- Inner half of a side latch that holds an aeroplane's nose hatch shut. Datum: the latch screw's axis.
- An M5 screw comes in level through the pod's side, inside a fixed 12 mm bush. The tongue is drawn against the bush's inner end and must hold the thread.
- The hatch has a plywood rim, 4 mm thick, outboard of the bush's end. Its top face lies 22 mm above the screw, and the tongue is bonded to it.
- In flight the hatch lifts with about 200 N, shared by two latches and two hooks: 50 N here.
- Opened several times a day, often by gloved hands, so nothing may fall off.
- Two per aircraft, 300 a year.

The part has to turn a corner: from the upright face on the bush to the flat top of the rim. A bent strip does that in one piece. I use 5052-H32, which bends without cracking, 2.28 mm thick and 18 mm wide, with an inside radius equal to the thickness.

The upper leg reaches 15 mm outboard over the rim. The hatch therefore pushes up under metal, and the glue only keeps the tongue in place. With 50 N at 16 mm, the weakest section is across the screw hole, where 11.6 mm of width is left: 80 MPa, under half the yield strength.

The 6.4 mm hole takes an M5 clinch nut, so the thread stays with the hatch and can't get lost. The strip runs on 10 mm below the screw to give the nut metal all round.

The part in CadQuery (millimetres):

```python
"""Latch tongue. Hangs from the hatch's rim; its clinch nut takes the latch screw.

Z runs outboard along the screw's axis, from 0 at the bush's inner end; Y is up.
"""

import cadquery as cq

BOND = 0.1
WEB = 4
SEAM_Y = -140
SEAM_Z = -64
SEAM_SLOPE = 4.8
LATCH_Y = -201
LATCH_Z = -87

HATCH = cq.Location((0, SEAM_Y, SEAM_Z), (SEAM_SLOPE, 0, 0))  # the nose hatch's seam


def spot(place, *point):
    return (place * cq.Location(point)).toTuple()[0]


TONGUE, TONGUE_WIDE, TONGUE_LEG, TONGUE_FOOT = 2.28, 18, 15, 10
CLINCH = {3: (4.2, 6.3, 1.5), 5: (6.4, 8.7, 2)}  # hole, body and its height
CLINCH_HOLE = CLINCH[5][0]
TONGUE_UP = WEB + 2 * BOND - spot(HATCH.inverse, 0, LATCH_Y, LATCH_Z)[2]

tongue = (
    cq.Workplane("ZY")
    .polyline([
        (-TONGUE, -TONGUE_FOOT),
        (-TONGUE, TONGUE_UP + TONGUE),
        (TONGUE_LEG, TONGUE_UP + TONGUE),
        (TONGUE_LEG, TONGUE_UP),
        (0, TONGUE_UP),
        (0, -TONGUE_FOOT),
    ])
    .close()
    .extrude(TONGUE_WIDE / 2, both=True)
    .edges("|X").edges("<Z").edges(">Y").fillet(2 * TONGUE)
    .edges(cq.selectors.NearestToPointSelector((0, TONGUE_UP, 0))).fillet(TONGUE)
    .cut(cq.Workplane("XY").circle(CLINCH_HOLE / 2).extrude(10, both=True))
)

result = tongue
```
